Three of these cranks, each 36 mm from a mixer's motor axis, one straight in front of it and two behind, 26 mm to either side, let its carrier circle with a throw of 1.75 mm but not turn; with the motor's own crank they are more than the motion needs, so slightly unequal throws must not bind, yet a well 62 mm out may stray by at most 0.25 mm each way. Each crank links two bearings with 6 mm bores, 5 mm wide, whose inner rings are 8.9 mm across: the lower one ends at height 0, and the upper one, offset by the throw, starts at 16 mm, with a cover 5 mm above it and a spinning weight that comes within 10.5 mm of the lower axis. A hand on the plate's edge can press one crank down with 165 N or pull it up with 105 N, the carrier must lift off for service, and 9,000 cranks are needed a year.

Two offset pins on a round web can be turned from bar, the upper pin in offset soft jaws. I choose free-cutting steel, blackened.

The web is 13 mm across, just enough to hold the offset 8.5 mm collar, and clears the spinning weight by 4 mm. The collars, 1 mm long below and 2 mm above, touch only the bearings' inner rings.

The lower pin is 5.98 mm, for a close fit. The upper one is 5.88 mm, and its 0.12 mm of play takes up unequal throws. A crank holds the carrier only along its throw, so the hold is weakest when the throws point to the front or rear: then only the two rear cranks, 26 mm to either side, keep it from turning. A corner well then strays by 0.06/26 x 62 = 0.14 mm each way, within the 0.25 mm.

Both pins end in a groove for a clip, so the carrier comes off when the upper clips are out. The upper groove leaves 1 mm for a wave washer that steadies the loose ring. Lifting loads the 4 mm groove core with 105/12.6 = 8 MPa. Pressing down bends the lower pin with 165 x 1.75/21 = 14 MPa.

CAD program (build123d, mm):

```python
"""Idler crank; z = 0 is the underside of its web, 1 mm above the top of the lower bearing."""

from build123d import *

THROW = 1.75
PLATE_T, PLATE_Z, CARRIER_Z = 6, 48, 70
BORE = 6
RACE_W = 5
SHOULDER_D = 8.5
BOND, FLOAT, WAVE_T = 0.02, 0.12, 1  # play of a bonded or slip-fitted ring; that of the idlers' upper pins, which takes up unequal throws
CLIP_D = 4
CLIP_GROOVE = 0.75
PIN_END = 2
WEB_D, WEB_Z = 13, (55, 68)
PLATE_TOP = PLATE_Z + PLATE_T
UP = (Align.CENTER, Align.CENTER, Align.MIN)


def pin_profile(shoulder, length, play, clip=True):
    """Radius and height of a crank pin from its web: shoulder, bearing seat and, if clipped, a groove."""
    r, seat = (BORE - play) / 2, shoulder + length
    groove = [(r, seat), (CLIP_D / 2, seat), (CLIP_D / 2, seat + CLIP_GROOVE), (r, seat + CLIP_GROOVE)] if clip else []
    end = seat + PIN_END * clip
    return [(SHOULDER_D / 2, 0), (SHOULDER_D / 2, shoulder), (r, shoulder), *groove, (r, end - 0.3), (r - 0.3, end)]


LOWER_PIN, UPPER_PIN = pin_profile(WEB_Z[0] - PLATE_TOP, RACE_W, BOND), pin_profile(CARRIER_Z - WEB_Z[1], RACE_W + WAVE_T, FLOAT)


def crank_pin(profile):
    with BuildPart() as pin:
        with BuildSketch(Plane.XZ):
            Polygon((0, 0), *profile, (0, profile[-1][1]), align=None)
        revolve()
    return pin.part


with BuildPart() as crank:
    Cylinder(WEB_D / 2, WEB_Z[1] - WEB_Z[0], align=UP)
    add(crank_pin(LOWER_PIN), rotation=(180, 0, 0))
    with Locations((0, THROW, WEB_Z[1] - WEB_Z[0])):
        add(crank_pin(UPPER_PIN))

result = crank.part
```
